The hub takes a holding brake's torque from its friction disc to the motor shaft, 42 N m at most, either way.

Datum is the hub's front face, which bears on a shaft shoulder; z runs rearward. A circlip holds it at z = 20. The shaft is 35 across; its key is 10 wide and 18 long with round ends, centred at z = 10, and its top is 20.5 from the axis.

The disc lies at z = 8.2 to 12.0 and must float 0.25 rearward. It has an internal involute spline: module 2, 34 teeth, 20 degrees, 64.8 across the tips and 72.8 across the roots, tooth spaces 0.15 wider than half the pitch, edges chamfered by 0.8. At assembly it comes over the hub from the rear, unseen, and may hang 2 off centre. From z = 14 on, a ring with a 78 bore surrounds the hub.

Make 3,000 a year. It runs dry, with some friction dust.

The disc fixes the teeth, so the questions are how it finds them and whether the key holds.

Blind assembly decides the rear end. Over the last 6 mm the hub tapers from 72 to 61 mm, below the tooth roots. That leaves 1.9 mm all round in the disc's 64.8 mm bore, and its chamfers add the rest of the 2 mm. Full teeth run to z = 14, past the disc's furthest point at 12.25.

The key has only 8 mm of straight flank. At 42 N m it carries 2,400 N on 8 x 3 mm, about 100 MPa, so I choose C45. The teeth share 1,235 N and are lightly loaded; about 10 mm of steel remains between keyway and tooth root.

The blank is turned with its cone, the keyway broached and the spline hobbed. Blackening without oil guards it only lightly against rust, which is enough inside the closed motor; the hub must go in free of oil, which would cost the brake its grip.

The model, in FreeCAD:

```python
"""Brake hub."""

import FreeCAD as App
import Part
from FreeCAD import Vector
from math import acos, cos, degrees, pi, radians, sin, tan

CLIP_35 = (35, 33, 1.5, 1.6)
SPLINE_MODULE = 2
SPLINE_TEETH = 34
SPLINE_EDGE = 0.8
HUB_LONG = 20
HUB_KEY = (10, 8, 18, 5)
HUB_NOSE_D, HUB_NOSE_LONG = 61, 6  # a cone from under the teeth's roots, which finds a disc that lies 2 off centre


def polar(radius, angle):
    return Vector(radius * cos(radians(angle)), radius * sin(radians(angle)), 0)


def half_section(points):
    """The section (radius, z) of a round piece."""
    return Part.Face(Part.makePolygon([Vector(r, 0, z) for r, z in [*points, points[0]]]))


def ring_section(bore, outside, long, edge):
    """A sleeve's section with all four edges chamfered."""
    a, b = bore / 2, outside / 2
    return [(a + edge, 0), (b - edge, 0), (b, edge), (b, long - edge), (b - edge, long), (a + edge, long), (a, long - edge), (a, edge)]


def keyed_bore(diameter, key, long):
    """A bore with its DIN 6885 keyway toward +x."""
    wide, high, _, deep = key
    bore = Part.makeCylinder(diameter / 2, long)
    keyway = Part.makeBox(diameter / 2 - deep + high + 0.3, wide + 0.02, long, Vector(0, -(wide + 0.02) / 2, 0))
    return bore.fuse(keyway)


SPLINE_R = SPLINE_MODULE * SPLINE_TEETH / 2


def spline_gaps(root, tip, thicker, long):
    """The gaps between involute teeth of 20 degrees from the radius root to tip, thicker by so much on the pitch circle."""
    base = SPLINE_R * cos(radians(20))
    step = 360 / SPLINE_TEETH

    def half(radius):
        roll, pitch_roll = acos(min(base / radius, 1)), radians(20)
        return degrees((pi * SPLINE_MODULE / 2 + thicker) / (2 * SPLINE_R) + tan(pitch_roll) - pitch_roll - tan(roll) + roll)

    def arc(radius):
        return Part.makeCircle(radius, Vector(0, 0, 0), Vector(0, 0, 1), half(radius), step - half(radius))

    radii = (root, SPLINE_R, tip)
    outline = Part.Wire([
        Part.Arc(*[polar(radius, half(radius)) for radius in radii]).toShape(),
        arc(tip),
        Part.Arc(*[polar(radius, step - half(radius)) for radius in reversed(radii)]).toShape(),
        arc(root),
    ])
    gap = Part.Face(outline).extrude(Vector(0, 0, long + 2))
    gap.translate(Vector(0, 0, -1))
    return [gap.rotated(Vector(0, 0, 0), Vector(0, 0, 1), k * step) for k in range(SPLINE_TEETH)]


HUB_RING = ring_section(CLIP_35[0], 2 * (SPLINE_R + SPLINE_MODULE), HUB_LONG, SPLINE_EDGE)
HUB_BLANK = [*HUB_RING[:3], (SPLINE_R + SPLINE_MODULE, HUB_LONG - HUB_NOSE_LONG), (HUB_NOSE_D / 2, HUB_LONG), *HUB_RING[5:]]

hub = half_section(HUB_BLANK).revolve(Vector(0, 0, 0), Vector(0, 0, 1), 360)
# the blank's seam lies in a gap, so that it splits no tooth
hub = hub.rotated(Vector(0, 0, 0), Vector(0, 0, 1), 180 / SPLINE_TEETH)
hub = hub.cut(spline_gaps(SPLINE_R - 1.25 * SPLINE_MODULE, SPLINE_R + SPLINE_MODULE + 0.1, 0, HUB_LONG))
hub = hub.cut(keyed_bore(CLIP_35[0] - 2, (HUB_KEY[0], HUB_KEY[1] + 1, *HUB_KEY[2:]), HUB_LONG))

result = hub
Part.show(result)
```
